Please design the arm that holds a safety scanner off the corner of our road robot. Two per robot, on opposite corners (right rear and left front), 20 a year.

Datum: the first fixing screw, on the flat side of the body; y toward the near end of the vehicle, z up, x outward.
- M5 threads in the body at (y, z) = (0, 0), (63, 0) and (103, -31). The flat side ends at y = 113.
- The scanner's axis stands at x = 14, y = 239. Its back faces the vehicle at 45° to the side, 34 mm from the axis, with two M4 threads on its centreline at z = -20 and -44.
- It sees 270° between z = -55 and -89. The blind quarter lies toward the vehicle, its edges parallel to side and end.
- Scanner and hood weigh 0.7 kg. Allow for 5 g, and a sideways knock of 150 N at y = 295.

Outdoors, salt. A bent bracket would spoil the protective field.

The scanner hangs well past the end of the body, so the bracket is a flat arm along the side with one flange turned 45° inward for the scanner's back. One bend makes it from 4 mm S355MC, laser cut and powder coated. Turned half round, the same piece serves the opposite corner.

The arm lies flat on the body and reaches only x = 4. The scanner's view begins at x = 14, so the arm stays in the blind quarter.

The weakest place is where the arm steps up to its screws. Measured slantwise, from the notch in its upper edge square to the slanting edge below the screws, it is only 32 mm wide. An outward knock of 150 N, level with the arm's middle, acts 96 mm from that line: 14.4 N m on 32 x 4² / 6 = 85 mm³, or 169 MPa. Along the line it acts 161 mm from the neck's middle, and so also twists the neck with 24.1 N m, which adds a shear of 3 x 24100 / (32 x 4²) = 141 MPa. Together they make √(169² + 3 x 141²) = 297 MPa. S235 yields at 235, so the knock would bend a bracket of it and spoil the scanner's aim. That is why the steel is S355MC, which yields at 355 and takes the bend's inside radius of 4 mm. A jolt of 5 g gives about 48 MPa.

On the body the arm steps up, so that its three screws lie in two rows and resist its sagging.

The model, in build123d:

```python
"""Scanner bracket, of 4 mm S355MC, at the right rear corner. The origin lies on the road under the vehicle's middle, and y points ahead:
the brief's datum is at (372, -435, 508), and the brief's y runs toward -y here."""

import math
from types import SimpleNamespace as Sizes
from build123d import *

CLEAR = {2.5: 2.9, 3: 3.4, 4: 4.5, 5: 5.5, 6: 6.6, 8: 9}
SIDE = (372, 548)
CORNER_PLATE = Sizes(thick=8, y=(378, 545), top=520, foot=(397, 425, 455, 535), bracket=((435, 508), (498, 508), (538, 477)), lead=(440, 450), skirt=(476, 441))  # tapped plate behind the body's flat side; bracket lists the three M5 threads
SCANNER = Sizes(plate=4, hood=3, y=-636, z=(420, 512), flange=40, middle=20, size=62, guard=404, stem=40, screws=[(-y, z) for y, z in CORNER_PLATE.bracket], leads=(-266, 470))
DOWN = (Align.CENTER, Align.CENTER, Align.MAX)
X = Vector(1, 0, 0)
Z = Vector(0, 0, 1)


def sin(degrees):
    return math.sin(math.radians(degrees))


def cos(degrees):
    return math.cos(math.radians(degrees))


def tan(degrees):
    return math.tan(math.radians(degrees))


def spot(at, out=Z, x=None):
    """A place on a face; its z points out of the face."""
    return Location(Plane(origin=at, z_dir=out, x_dir=x))


def pair(half, middle=0):
    return middle - half, middle + half


def holes(places, d, depth):
    with Locations(*places):
        Cylinder(d / 2, depth, align=DOWN, mode=Mode.SUBTRACT)


def folded(facets, out, t, r, gaps=(), relief=0):
    """Sheet metal behind flat facets, the first of which looks toward out. Each further facet is bent, with inside radius r,
    from the first earlier one that shares an edge with it; other shared edges are open corners, and edges in gaps end 1.4 short."""
    facets = [[tuple(p) for p in f] for f in facets]
    edges = lambda f: list(zip(f, f[1:] + f[:1]))
    normal = lambda f: sum((Vector(a).cross(Vector(b)) for a, b in edges(f)), Vector()).normalized()
    if normal(facets[0]).dot(Vector(out)) < 0:
        facets[0].reverse()
    back, bends = {e: 1.4 for a, b in gaps for e in ((a, b), (b, a))}, []
    for k, child in enumerate(facets):
        shared = [(j, a, b) for j in range(k) for a, b in edges(facets[j]) if {(a, b), (b, a)} & set(edges(child))]
        if shared and shared[0][1:] in edges(child):
            child.reverse()
        for n, (j, a, b) in enumerate(shared):
            angle = normal(facets[j]).get_angle(normal(child))
            convex = normal(facets[j]).cross(normal(child)).dot(Vector(b) - Vector(a)) > 0
            back[a, b] = back[b, a] = t * convex * tan(angle / 2) + 0.2 if n else (r + t * convex) * tan(angle / 2)
            bends += [] if n else [(j, k, a, b, angle, convex)]
    solids, corners = [], []
    for f in facets:
        n, moved = normal(f), {}
        for (a, b), (_, c) in edges(edges(f)):
            u, v = (n.cross(Vector(q) - Vector(p)).normalized() for p, q in ((a, b), (b, c)))
            p, q, w = back.get((a, b), 0), back.get((b, c), 0), u.dot(v)
            moved[b] = Vector(b) + (u * (p - q * w) + v * (q - p * w)) / (1 - w * w)
        corners.append(moved)
        solids.append(Solid.extrude(Face(Wire.make_polygon([moved[p] for p in f])), n * -t))
    for j, k, a, b, angle, convex in bends:
        along, n = (Vector(b) - Vector(a)).normalized(), normal(facets[j])
        lo, hi = max(corners[i][a].dot(along) for i in (j, k)), min(corners[i][b].dot(along) for i in (j, k))
        p, q = (corners[j][a] + along * (s - corners[j][a].dot(along)) for s in (lo + relief, hi - relief))
        axis = Axis(p - n * (r + t), along) if convex else Axis(p + n * r, -along)
        solids.append(Solid.revolve(Face(Wire.make_polygon([p, q, q - n * t, p - n * t])), angle, axis))
    return solids[0].fuse(*solids[1:], tol=1e-4).clean()


def side_places(x, spots, way=1):
    return [spot((x, y, z), X * way) for y, z in spots]


def scanner_frame():
    """On the bracket's flange: x looks away from the corner. The optical axis stands 14 outside the body's flat side and 30 beyond the vehicle's end, so that the scan runs along both."""
    return Pos(SIDE[0] + SCANNER.plate, SCANNER.y, 0) * Rot(0, 0, -45) * Pos(0, -SCANNER.middle, 0)


def scanner_places(x):
    return [spot((x, 0, z), -X) for z in pair(12, SCANNER.z[1] - 36)]


s, x = SCANNER, SIDE[0] + SCANNER.plate
zs = s.z[0], s.z[1] - 16
edge = [(x, s.y, z) for z in zs]
arm = [(x, y, z) for y, z in ((s.y + 10, zs[1]), (-580, 468), (-558, 468), (-540, 528), (-420, 528), (-420, 490), (-512, 490), (-536, 440), (-556, zs[0]))]
with BuildPart() as bracket:
    add(folded([[*edge, *arm], [*edge, *((x - s.flange * cos(45), s.y - s.flange * sin(45), z) for z in zs[::-1])]], X, s.plate, s.plate))
    holes(side_places(x, s.screws), CLEAR[5], s.plate)
    holes([scanner_frame() * p for p in scanner_places(-s.plate)], CLEAR[4], s.plate)

result = bracket.part
```
